This piece keeps the front bearing of an indexing turntable in its housing. It must clamp the outer ring only.

Datum is the housing's front face on the turning axis. The bearing is 50 × 65 × 7 mm and stands 1 mm proud of that face. The housing has four M4 threads, 8.5 mm deep, on a 76 mm circle, at 22.5° above and below the horizontal on both sides.

The turntable rotates in front. Its back has a ring-shaped recess from 54 to 88 mm diameter whose floor is 6 mm from the housing, and nothing may rub there. Four 10 mm holes in the table give access to the threads.

The largest axial pull is about 80 N, when the station is laid down for transport. Oil mist is present. We need 20 a year.

Clamping only the outer ring means that the retainer must never bottom on the housing. Its back has a recess 65.1 mm across and 0.7 mm deep. The bearing stands 1 mm proud, so a 0.3 mm gap remains at the housing and all the screw force goes into the ring.

The 61 mm bore leaves a lip that covers 2 mm of the ring's edge and clears the turning inner ring. At 86 mm diameter and 5 mm thickness, the retainer has 1 mm around it in the table's recess and 0.7 mm in front.

That small gap calls for countersunk M4 screws, which finish flush. The ring is turned from C45 bar and parted off, with recess and bore concentric. Blackening gives light protection against rust.

The model, in CadQuery:

```python
"""Bearing retainer. Its back is z = 0, 0.3 mm in front of the housing's face; z is the turning axis and points toward the turntable."""

import math
import cadquery as cq

EDGE = 0.3  # chamfer of the retainer's own edges
FRONT_BEARING = (50, 65, 7)
FRONT_SEAT = 6
END_PLAY = 0.3  # gap left at the housing, so that the retainer presses on the bearing's outer ring alone
RETAINER_D, RETAINER_BORE, RETAINER_T, RETAINER_PCD, RETAINER_ANGLE = 86, 61, 5, 76, 22.5
BEARING_PROUD = FRONT_BEARING[2] - FRONT_SEAT
SCREW, CLEARANCE = 4, 4.5

outer_r = RETAINER_D / 2
bore_r = RETAINER_BORE / 2
recess_r = (FRONT_BEARING[1] + 0.1) / 2
recess_depth = BEARING_PROUD - END_PLAY

# The half section, as (radius, z)
RETAINER = [
    (outer_r - EDGE, 0),
    (outer_r, EDGE),
    (outer_r, RETAINER_T - EDGE),
    (outer_r - EDGE, RETAINER_T),
    (bore_r + EDGE, RETAINER_T),
    (bore_r, RETAINER_T - EDGE),
    (bore_r, recess_depth + EDGE),
    (bore_r + EDGE, recess_depth),
    (recess_r, recess_depth),
    (recess_r, EDGE),
    (recess_r + EDGE, 0),
]

# The four screws sit at RETAINER_ANGLE above and below the x axis
angle = math.radians(RETAINER_ANGLE)

retainer = (
    cq.Workplane("XZ")
    .polyline(RETAINER)
    .close()
    .revolve(360, (0, 0, 0), (0, 1, 0))
    .faces(">Z")
    .workplane(origin=(0, 0, RETAINER_T))
    .rect(RETAINER_PCD * math.cos(angle), RETAINER_PCD * math.sin(angle), forConstruction=True)
    .vertices()
    .cskHole(CLEARANCE, 2.24 * SCREW, 90)
)

result = retainer
```
